Between two truck axles a rocking beam shares the load of their leaf springs, and two of these plates, 104 mm apart, form its sides. Each is joined to a pivot tube of 90 mm diameter in the middle and holds 40 mm pins 275 mm to each side of it, on one line with the pivot. Every pin pushes up on the plate with 29 kN at rest and double over bumps, while the beam rocks up to 20 degrees under a girder 157 mm above the pivot; fixed brackets 146 mm apart enclose the pair. It is exposed to road spray, and the yearly number is 480.

The plate is a beam loaded at both ends and held in the middle, so it is deepest at the pivot. I laser cut it from 20 mm S355. Two plates with the 104 mm gap make 144 mm, which leaves 1 mm on each side in the brackets.

At the pivot it is 190 mm high, less the tube's hole of 90.4 mm. The moment there is 29 kN x 275 mm = 8 kN·m, which gives 75 MPa at rest and 149 over bumps.

Toward the pins it tapers to a 45 mm radius. At 20 degrees an end rises to 94 + 45 = 139 mm, still clear of the girder.

The middle hole has 0.4 mm of room, so the tube slips in before welding. The 40 mm pin holes are bored in line through both plates afterwards.

The part in CadQuery (millimetres):

```python
"""Equaliser cheek."""

import math
import cadquery as cq

HALF_BASE = 775
SPRING_HALF = 500
PIN_D = 40
CHEEK_T = 20
EQUALISER_ARM = HALF_BASE - SPRING_HALF
EQUALISER_HUB_D = 90


def polar(radius, degrees):
    return radius * math.cos(math.radians(degrees)), radius * math.sin(math.radians(degrees))


def lobes(circles, plane="XY"):
    """The taut outline round circles (x, y, radius), listed anticlockwise."""
    tangents = []
    for (x0, y0, r0), (x1, y1, r1) in zip(circles, circles[1:] + circles[:1]):
        way = math.degrees(math.atan2(y1 - y0, x1 - x0) - math.acos((r0 - r1) / math.hypot(x1 - x0, y1 - y0)))
        dx, dy = polar(1, way)
        tangents.append(((x0 + dx * r0, y0 + dy * r0), (x1 + dx * r1, y1 + dy * r1)))
    outline = cq.Workplane(plane).moveTo(*tangents[0][0])
    for (_, end), (following, _) in zip(tangents, tangents[1:] + tangents[:1]):
        outline = outline.lineTo(*end).tangentArcPoint(following, relative=False)
    return outline.close()


cheek = (
    lobes([(EQUALISER_ARM, 0, 45), (0, 15, 80), (-EQUALISER_ARM, 0, 45), (0, -15, 80)], "YZ")
    .extrude(CHEEK_T / 2, both=True)
    .faces(">X")
    .workplane(origin=(0, 0, 0))
    .pushPoints([(EQUALISER_ARM, 0), (-EQUALISER_ARM, 0)])
    .hole(PIN_D)
    .pushPoints([(0, 0)])
    .hole(EQUALISER_HUB_D + 0.4)
)

result = cheek
```
